- Job: close a servo's gear room, hold the upper ends of its axes, and carry the whole servo by its lugs.
- Datum: centre of the seam with the 20 x 40.5 mm case below; z up. All axes lie at x = 0.
- Output, y = -10.25: ball bearing 10 x 2.5 mm from z = 9.35, 250 N; 6 mm shaft leaving at z = 13.2; 16.6 mm wheel up to z = 6.25.
- Centre pin, y = 0.25: 2 mm, ending at z = 11, in a 7 mm bush from z = 9.35, 1.7 mm long, 270 N; 14.4 mm wheel at z = 6.55 to 8.75.
- Short pin, y = 9.25: 2 mm, ending at z = 11; its gear ends at 8.8.
- Stop: a 4 mm head on the output wheel, radius 5.3, z = 6.25 to 8.95, must halt 90 degrees either side of -y; 481 N.
- Four 2 mm thread-forming screws from below at (±7.5, ±17.75), reaching z = 5.5.
- Mounting: 4.5 mm holes for rubber grommets on 48 x 10 mm, underside at z = 0.
- Two end rims of the gear deck, on 17.5 x 38 mm, stand 1 mm above the seam and locate the cover.
- Label: 13.2 x 10.2 mm, 0.1 mm thick, glued on the crown at y = 6.1.
- 100,000 yearly.

Three axes have to stay in line at this volume, so I mould the cover in PA6-GF30 and part it at the seam. One core then forms every seat, and they cannot shift against each other.

The bearing is pressed into a 9.95 mm seat under a 1.35 mm lip. A 6.2 mm hole leaves 0.1 mm a side round the shaft. The bush gets a 6.96 mm seat in a 9.4 mm boss, and the short pin a 2.03 mm hole. Each seat has a 0.3 mm lead-in, for the two pressed parts and for the short pin, which the cover meets blind.

Two shoulders beside the output have rounded seats for the stop's head. They press on only about 2.3 mm of its width, so the nylon sees near 90 MPa: enough for knocks, but to be tested.

The lugs are 2.6 mm thick, with slots open to their ends so that grommets push in. The crown is 12.4 mm high, and its flanks lean in 6 degrees. The screws cut into tapered 1.6 mm pilots.

The part in CadQuery (millimetres):

```python
"""Top cover."""

import math
import cadquery as cq

CASE_W, CASE_L, CASE_H = 20, 40.5, 40.5
CASE_BEVEL = 0.5
WALL = 1.2
DRAFT = 1
CORE_DRAFT = 0.5
BOTTOM_H = 5.5
MIDDLE_H = 21.8
SEAM_Z = BOTTOM_H + MIDDLE_H
ROOM_W, ROOM_L = CASE_W - 2 * WALL, CASE_L - 2 * WALL
SCREW_X, SCREW_Y = 7.5, 17.75  # four case screws from below
SCREW_PILOT_D = 1.6
SPIGOT_H = 1
STAGE_1 = (0.3, 9, 51, 0.08)
STAGE_4 = (0.5, 10, 32, 0.02)
OUTPUT_Y = (CASE_W - CASE_L) / 2
CENTRE_Y = OUTPUT_Y + STAGE_4[0] * (STAGE_4[1] + STAGE_4[2]) / 2
MOTOR_Y = CENTRE_Y + STAGE_1[0] * (STAGE_1[1] + STAGE_1[2]) / 2
WHEEL_1_H = 1
WHEEL_3_H = 2.2
WHEEL_4_H = 5
PINION_1_H = 2.2
PINION_2_H = 2.6
PINION_3_H = 5.3
STUB_PROUD = 0.05  # a gear's hub stands this far beyond its wheel, and runs on the bush
CUP_H = 6.8
WHEEL_3_TIP_D = 14.4  # its teeth are cut down to pass the output shaft
GEAR_GAP, END_FLOAT = 0.35, 0.25  # between wheels that pass each other; along each axis, for two mouldings that hold 0.1
PIN_D = 2
CENTRE_PIN_L = 15
PIN_BORE_D = 2.03  # the short pin's moulded hole, 0.03 wider than the pin
BUSH_D = 7
BUSH_L = 1.7
BUSH_NOSE_H = 0.3
BUSH_PRESS = 0.04  # on the knurl's mean; its crests stand 0.1 higher and bite, but are drawn plain
EDGE_BREAK, BEVEL, LEAD_IN = 0.1, 0.2, 0.3
BEARING_D = 10
BEARING_W = 2.5
RELIEF_H = 0.2
COVER_SEAT_D = BEARING_D - 0.05
STOP_R = 5.3
STOP_HEAD_D = 4
DECK_SINK = 2.3  # its face lies this far under the seam
BUSH_BOSS_D = 9.4
EAR_SPAN, EAR_T, EAR_R = 55, 2.6, 1.8
EAR_HOLE_D, EAR_PITCH_X, EAR_PITCH_Y, EAR_SLOT_W = 4.5, 10, 48, 2.6
GUSSET_T, GUSSET_H, GUSSET_L = 0.9, 1.7, 3.2
LEDGE_NOSE_H, LEDGE_PEAK_H, LEDGE_PEAK_Y, LEDGE_TAIL_H = 8.3, 11, -6, 7.5
CROWN_H, CROWN_W, CROWN_END_Y, FLANK_ANGLE, TAIL_ANGLE = 12.4, 15.8, 13.2, 6, 45
NOSE_H, NOSE_R = 10.9, 2.7
EDGE_R, BLEND_R, PEAK_R = 0.3, 0.4, 4
BOSS_D, BOSS_SLOPE, BOSS_R = 11.9, 43, 0.6
BOSS_H = CASE_H - SEAM_Z - CROWN_H
SCALLOP_D, SCALLOP_R, SCALLOPS = 2.3, 5.7, 4
SHAFT_HOLE_D = 6.2  # 0.1 a side round the smooth journal; grease fills the gap and the room under it
LABEL_W = 13.2
LABEL_L = 10.2
LABEL_R = 1.5
LABEL_Y = 6.1
LABEL_PLAY = 0.1
RECESS_H = 0.15
VAULT_W, BEARING_SLAB_Y, BEARING_LIP, LIP_RELIEF_D = 13.4, -4.2, 1.35, 8.6
CORNER_BOSS_R, PILOT_H, PIN_BOSS_D, RIB_T = 2, 6.2, 4.4, 1
STOP_CLEAR_D = 10.6  # the stop's shoulders let the bearing pass
DECK_Z = SEAM_Z - DECK_SINK
WHEEL_1_Z = DECK_Z + BUSH_NOSE_H + STUB_PROUD
WHEEL_2_Z = WHEEL_1_Z + WHEEL_1_H + GEAR_GAP
PINION_3_Z = WHEEL_1_Z + WHEEL_1_H + PINION_1_H
WHEEL_3_Z = PINION_3_Z + PINION_3_H
UPPER_BEARING_Z = CASE_H - BEARING_LIP - BEARING_W
CENTRE_PIN_Z = DECK_Z - BUSH_L
PIN_TOP_Z = CENTRE_PIN_Z + CENTRE_PIN_L
TOP_BUSH_Z = WHEEL_3_Z + WHEEL_3_H + STUB_PROUD + END_FLOAT + BUSH_NOSE_H
SCREW_PLACES = [(sx * SCREW_X, sy * SCREW_Y) for sy in (-1, 1) for sx in (-1, 1)]


def tan(degrees):
    return math.tan(math.radians(degrees))


def near(x, y, z):
    return cq.selectors.NearestToPointSelector((x, y, z))


def cylinder(radius, height, x, y, z):
    return cq.Workplane("XY", origin=(x, y, z)).circle(radius).extrude(height)


def cone(bottom_r, top_r, height, x, y, z):
    return cq.Workplane(obj=cq.Solid.makeCone(bottom_r, top_r, height, cq.Vector(x, y, z)))


def case_outline():
    return cq.Sketch().rect(CASE_W, CASE_L).vertices().chamfer(CASE_BEVEL).reset()


def corner_blocks(radius, z, height, taper):
    """The case's four corners, as far in as a circle of this radius about each screw."""
    size = CASE_W / 2
    block = cq.Sketch().rect(size, size).vertices().fillet(radius).reset()
    return (
        cq.Workplane("XY", origin=(0, 0, z))
        .rarray(2 * (SCREW_X - radius) + size, 2 * (SCREW_Y - radius) + size, 2, 2)
        .placeSketch(block)
        .extrude(height, taper=taper)
    )


def hump_side(inset, step_y, step_h):
    """The hump from the side: a round nose, a step up to the crown at step_y, and a sloping tail."""
    nose, crown = -CASE_L / 2 + inset, CROWN_H - inset
    end = CROWN_END_Y - inset * tan(TAIL_ANGLE / 2)
    tail = CASE_L / 2 - 2 * WALL
    brow = nose + step_h * tan(DRAFT), step_h
    return (
        cq.Workplane("YZ")
        .polyline([(nose, 0), (tail, 0), (tail, crown - (tail - end) * tan(TAIL_ANGLE)), (end, crown), (step_y, crown), (step_y, step_h), brow])
        .close()
        .extrude(CASE_W / 2, both=True)
        .edges(near(0, *brow))
        .fillet(NOSE_R - inset)
    )


def ledge_side(inset):
    """The skirt from the side: its ledge peaks behind the output."""
    peak = LEDGE_PEAK_Y, LEDGE_PEAK_H - inset
    return (
        cq.Workplane("YZ")
        .polyline([(-CASE_L / 2, 0), (CASE_L / 2, 0), (CASE_L / 2, LEDGE_TAIL_H - inset), peak, (-CASE_L / 2, LEDGE_NOSE_H - inset)])
        .close()
        .extrude(CASE_W, both=True)
        .edges(near(0, *peak))
        .fillet(PEAK_R - inset)
    )


def flanks(top_width):
    """The hump from the front."""
    top = top_width / 2
    foot = top + CROWN_H * tan(FLANK_ANGLE)
    return (
        cq.Workplane("XZ")
        .polyline([(-foot, 0), (foot, 0), (top, CROWN_H), (-top, CROWN_H)])
        .close()
        .extrude(CASE_L, both=True)
    )


def top_cover_skin():
    """The top cover's outside, solid."""
    foot_w = CROWN_W + 2 * (CROWN_H - EAR_T) * tan(FLANK_ANGLE)
    tail = CASE_L / 2 - 2 * WALL
    crown_side = (
        cq.Workplane("YZ")
        .polyline([
            (-CASE_L, 0),
            (tail, 0),
            (tail, CROWN_H - (tail - CROWN_END_Y) * tan(TAIL_ANGLE)),
            (CROWN_END_Y - CROWN_H / tan(TAIL_ANGLE), 2 * CROWN_H),
            (-CASE_L, 2 * CROWN_H),
        ])
        .close()
        .extrude(CASE_W, both=True)
    )
    crown = (
        cq.Workplane("XY", origin=(0, OUTPUT_Y + CASE_L / 2, EAR_T))
        .slot2D(CASE_L + foot_w, foot_w, 90)
        .workplane(offset=CROWN_H - EAR_T)
        .slot2D(CASE_L + CROWN_W, CROWN_W, 90)
        .loft(ruled=True)
        .intersect(crown_side)
        .edges()
        .filter(lambda e: e.Center().z > LEDGE_NOSE_H)
        .fillet(EDGE_R)
    )

    nose = (
        hump_side(0, 0, NOSE_H)
        .intersect(flanks(CROWN_W))
        .edges()
        .filter(lambda e: abs(e.Center().x) > CROWN_W / 2 and e.Center().y < -EDGE_BREAK and e.Center().z > EDGE_BREAK)
        .fillet(EDGE_R)
        .cut(cq.Workplane("XY", origin=(0, OUTPUT_Y, 0)).box(CASE_L, CASE_L, CASE_L, centered=(True, False, True)))
    )

    boss = cone(BOSS_D / 2, BOSS_D / 2 - BOSS_H * tan(BOSS_SLOPE), BOSS_H, 0, 0, 0)
    scallop = cone(SCALLOP_D / 2, SCALLOP_D / 2 + BOSS_H * tan(BOSS_SLOPE / 2), BOSS_H, SCALLOP_R, 0, 0)
    for i in range(SCALLOPS):
        boss = boss.cut(scallop.rotate((0, 0, 0), (0, 0, 1), i * 360 / SCALLOPS))
    boss = boss.faces(">Z").edges().fillet(BOSS_R).translate((0, OUTPUT_Y, CROWN_H))

    ear_outline = (
        cq.Sketch()
        .rect(CASE_W, EAR_SPAN)
        .vertices()
        .fillet(EAR_R)
        .reset()
        .rarray(EAR_PITCH_X, EAR_PITCH_Y, 2, 2)
        .circle(EAR_HOLE_D / 2, mode="s")
        .reset()
        .rarray(EAR_PITCH_X, EAR_SPAN, 2, 2)
        .rect(EAR_SLOT_W, EAR_SPAN - EAR_PITCH_Y, mode="s")
        .reset()
        .clean()
    )
    ears = (
        cq.Workplane("XY")
        .placeSketch(ear_outline)
        .extrude(EAR_T, taper=DRAFT)
        .edges()
        .filter(lambda e: EDGE_R < e.Center().z < EAR_T - EDGE_R and abs(abs(e.Center().x) - EAR_PITCH_X / 2) < EAR_SLOT_W / 2 + EDGE_BREAK)
        .fillet(BLEND_R)
        .faces(">Z")
        .edges()
        .fillet(EDGE_R)
    )

    foot, head = CASE_L / 2 + GUSSET_L, CASE_L / 2 - EAR_T * tan(DRAFT) * 2
    gussets = (
        cq.Workplane("YZ")
        .polyline([(-foot, EAR_T), (foot, EAR_T), (head, EAR_T + GUSSET_H), (-head, EAR_T + GUSSET_H)])
        .close()
        .extrude(GUSSET_T / 2, both=True)
        .edges("not (|X or |Y)")
        .fillet(EDGE_R)
    )

    skin = (
        cq.Workplane("XY")
        .placeSketch(case_outline())
        .extrude(CROWN_H, taper=DRAFT)
        .intersect(ledge_side(0))
        .edges()
        .filter(lambda e: e.BoundingBox().zmin > EAR_T and (abs(e.Center().x) > ROOM_W / 2 or e.Center().y > ROOM_L / 2))
        .fillet(EDGE_R)
    )
    for feature in (crown, nose, ears):
        skin = skin.union(feature)
    skin = (
        skin.edges("%CIRCLE")
        .filter(lambda e: abs(e.Center().z - NOSE_H) < EDGE_BREAK and e.radius() > CROWN_W / 2)
        .fillet(BLEND_R)  # crown into nose
        .edges(near(-CROWN_W / 2, LEDGE_PEAK_Y, LEDGE_PEAK_H) + near(CROWN_W / 2, LEDGE_PEAK_Y, LEDGE_PEAK_H))
        .fillet(BLEND_R)  # flanks into ledges
        .edges(near(0, -CASE_L / 2, EAR_T) + near(0, CASE_L / 2, EAR_T))
        .fillet(BLEND_R)  # ears into end walls
        .union(boss)
        .union(gussets)
    )
    recess = (  # recess for the label
        cq.Workplane("XY", origin=(0, LABEL_Y, CROWN_H))
        .rect(LABEL_W + 2 * LABEL_PLAY, LABEL_L + 2 * LABEL_PLAY)
        .extrude(-RECESS_H)
        .edges("|Z")
        .fillet(LABEL_R + LABEL_PLAY)
    )
    return skin.cut(recess)


def top_cover_room():
    """The hollow for the gears, with its seats."""
    bearing, bush, pin = UPPER_BEARING_Z - SEAM_Z, TOP_BUSH_Z - SEAM_Z, PIN_TOP_Z + END_FLOAT - SEAM_Z
    pinion_2, lip = WHEEL_2_Z + CUP_H + PINION_2_H + END_FLOAT - SEAM_Z, CASE_H - BEARING_LIP - SEAM_Z
    vault = hump_side(WALL, BEARING_SLAB_Y, bearing).intersect(flanks(VAULT_W))
    room = (
        cq.Workplane("XY")
        .rect(ROOM_W, ROOM_L)
        .extrude(CROWN_H, taper=DRAFT)
        .intersect(ledge_side(WALL))
        .cut(cq.Workplane("XY", origin=(0, 0, bearing)).box(CASE_W, CASE_L, CROWN_H, centered=(True, True, False)))
        .union(vault)
    )

    # room for wheel 3 and the stop pin under the ledges
    depth = WHEEL_3_H + END_FLOAT
    for y, r in ((CENTRE_Y, WHEEL_3_TIP_D / 2 + GEAR_GAP), (OUTPUT_Y, STOP_R + STOP_HEAD_D / 2 + END_FLOAT)):
        room = room.union(cone(r + depth * tan(DRAFT), r, depth, 0, y, bearing - depth))

    # lead-in for the deck's rims
    room = room.union(cq.Workplane("XY").rect(ROOM_W + 2 * BEVEL, ROOM_L + 2 * BEVEL).extrude(2 * BEVEL, taper=45))

    # bosses for the case screws
    room = room.cut(corner_blocks(CORNER_BOSS_R, SPIGOT_H, CROWN_H, -CORE_DRAFT))

    # shoulders with a seat for the stop pin's head
    shoulder_l = BEARING_SLAB_Y - OUTPUT_Y - LEAD_IN
    shoulders = (
        cq.Sketch()
        .push([(0, BEARING_SLAB_Y - shoulder_l / 2)])
        .rect(CASE_W, shoulder_l)
        .reset()
        .push([(0, OUTPUT_Y)])
        .circle(STOP_CLEAR_D / 2, mode="s")
        .reset()
        .push([(-STOP_R, OUTPUT_Y), (STOP_R, OUTPUT_Y)])
        .circle(STOP_HEAD_D / 2, mode="s")
        .reset()
        .push([(0, CENTRE_Y)])
        .circle(WHEEL_3_TIP_D / 2 + 2 * GEAR_GAP, mode="s")
        .reset()
    )
    room = room.cut(
        cq.Workplane("XY", origin=(0, 0, WHEEL_3_Z + STUB_PROUD - SEAM_Z)).placeSketch(shoulders).extrude(WHEEL_4_H)
    )

    rib = cq.Workplane("XY", origin=(0, BEARING_SLAB_Y, bush)).box(RIB_T, MOTOR_Y - BEARING_SLAB_Y, CROWN_H, centered=(True, False, False))
    room = (
        room.cut(cylinder(BUSH_BOSS_D / 2, CROWN_H, 0, CENTRE_Y, bush))
        .cut(rib)
        .cut(cylinder(PIN_BOSS_D / 2, CROWN_H, 0, MOTOR_Y, pinion_2))
    )

    for y, d, mouth, top in ((CENTRE_Y, BUSH_D - BUSH_PRESS, bush, bush + BUSH_L), (MOTOR_Y, PIN_BORE_D, pinion_2, pin), (OUTPUT_Y, COVER_SEAT_D, bearing, lip)):
        room = room.union(cylinder(d / 2, top - mouth, 0, y, mouth))
        room = room.union(cone(d / 2 + LEAD_IN, d / 2, LEAD_IN, 0, y, mouth))
    room = (
        room.union(cylinder(PIN_D / 2 + BEVEL, pin - bush, 0, CENTRE_Y, bush))  # end float for the centre pin
        .union(cylinder(LIP_RELIEF_D / 2, RELIEF_H, 0, OUTPUT_Y, lip))
        .union(cylinder(SHAFT_HOLE_D / 2, BEARING_LIP, 0, OUTPUT_Y, lip))
    )
    pilot_draft = PILOT_H * tan(CORE_DRAFT) / 2
    for x, y in SCREW_PLACES:
        room = room.union(cone(SCREW_PILOT_D / 2 + pilot_draft, SCREW_PILOT_D / 2 - pilot_draft, PILOT_H, x, y, 0))
    return room


result = top_cover_skin().cut(top_cover_room())
```
